- The fixed housing round the steering pin of a rover's corner wheel. Heights are in mm above the turning wheel carrier below it.
- The 25 mm vertical pin runs in two 32005 taper bearings, 25 x 47 x 15, with the backs of their inner rings outward at 11 and 58. A 30 x 47 x 5 lip seal lies below the lower one.
- A turning dust cap presses a 48 x 2 O-ring on the housing's top face at 59.
- Two side plates, 55 apart, hold the housing by M6 screws at heights 25 and 41, 32 ahead of and behind the pin.
- The pin has an 8 mm cross hole at 33. From the front a setting pin must reach it, through a hole in the housing that a rubber stopper closes in use; from behind, an M8 x 1 switch.
- Sensors mount on the front: four M6 on a 34 square, centred at 33.
- A beam starts 42 behind the pin's axis, with its underside at 51.
- Up to 4 kN on each bearing. Rain and dust.
- Eight a year.

Both bearings must share one axis, so the housing is a single block of 6061-T6, and both seats are bored in one set-up.

It is 55 mm wide to fit between the plates and 80 mm long, ending 2 mm short of the beam. It is 54 mm high, from 5 mm above the carrier up to the O-ring.

The seats are 46.98 mm, a light press fit. Between them a 40 mm bore leaves a land 17 mm high, and its two faces are the shoulders for the outer rings. The lower seat runs on to the bottom face and takes the seal too.

Beside the seats the wall is only 4 mm. The side plates lie against it there, and the M6 threads sit out at the ends, where the metal is thick.

One straight hole runs through front and back at the cross hole's height: 8 mm in front, where a countersunk mouth guides the setting pin and seats the stopper, and M8 x 1 behind for the switch. Four M6 threads take the sensors.

CAD program (FreeCAD, mm):

```python
"""Kingpin block. z = 0 is its underside, 5 above the carrier, and -y is the front.

The levels in the constants count from the floor, 383 below the carrier's top face.
"""

import FreeCAD as App
import Part
from FreeCAD import Vector

PITCH = {3: 0.5, 4: 0.7, 5: 0.8, 6: 1, 8: 1.25}
CORE = {3: 2.5, 4: 3.3, 5: 4.2, 6: 5, 8: 6.8}
LEAD_IN = 0.5
SEAT_TIGHT = 0.02
BLOCK_W, BLOCK_L, BLOCK_H, BLOCK_Z = 55, 80, 54, 388
FACE_PITCH, SETTING_D, SETTING_MOUTH = 34, 8, 13
SIDE_SCREWS = [(y, z) for y in (-32, 32) for z in (408, 424)]
SETTING_Z = 416
KINGPIN_BEARING = (25, 47, 15)
BLOCK_LAND_D = 40
LOWER_CONE_Z, UPPER_CONE_Z = 394, 441
X, Y = Vector(1, 0, 0), Vector(0, 1, 0)


def barrel(d, z0, z1):
    return Part.makeCylinder(d / 2, z1 - z0, Vector(0, 0, z0))


def tapped(d, depth, origin, way):
    """A blind thread, with its core hole three pitches deeper."""
    thread = Part.makeCylinder(d / 2, depth, origin, way)
    core = Part.makeCylinder(CORE[d] / 2, depth + 3 * PITCH[d], origin, way)
    return thread.fuse(core)


def lead_in(shape, *rims, size=LEAD_IN):
    """Chamfers the round edges about z that are given as (diameter, height)."""
    circles = [e for e in shape.Edges if isinstance(e.Curve, Part.Circle)]
    edges = [
        e for e in circles
        if any(abs(2 * e.Curve.Radius - d) + (e.Curve.Center - Vector(0, 0, z)).Length < 1e-4 for d, z in rims)
    ]
    return shape.makeChamfer(size, edges)


def cheek_threads(base):
    return [
        tapped(6, 12, Vector(side * BLOCK_W / 2, y, z - base), X * -side)
        for side in (-1, 1) for y, z in SIDE_SCREWS
    ]


seat, width, level = KINGPIN_BEARING[1] - SEAT_TIGHT, KINGPIN_BEARING[2], SETTING_Z - BLOCK_Z
front = Vector(0, -BLOCK_L / 2, level)

piece = Part.makeBox(BLOCK_W, BLOCK_L, BLOCK_H, Vector(-BLOCK_W / 2, -BLOCK_L / 2, 0))
piece = piece.cut(barrel(BLOCK_LAND_D, 0, BLOCK_H))
piece = piece.cut(barrel(seat, 0, LOWER_CONE_Z + width - BLOCK_Z))
piece = piece.cut(barrel(seat, UPPER_CONE_Z - width - BLOCK_Z, BLOCK_H))
piece = lead_in(piece, (seat, 0), (seat, BLOCK_H))

holes = cheek_threads(BLOCK_Z)
for x in (-FACE_PITCH / 2, FACE_PITCH / 2):
    for z in (-FACE_PITCH / 2, FACE_PITCH / 2):
        holes.append(tapped(6, 10, front + Vector(x, 0, z), Y))  # for a bumper or a sensor
for hole in holes:
    piece = piece.cut(hole)

# setting pin from outside; M8 x 1 for the home switch behind
piece = piece.cut(Part.makeCylinder(SETTING_D / 2, BLOCK_L, front, Y))
sink = (SETTING_MOUTH - SETTING_D) / 2
piece = piece.cut(Part.makeCone(SETTING_MOUTH / 2, SETTING_D / 2, sink, front, Y))

result = piece
Part.show(result)
```
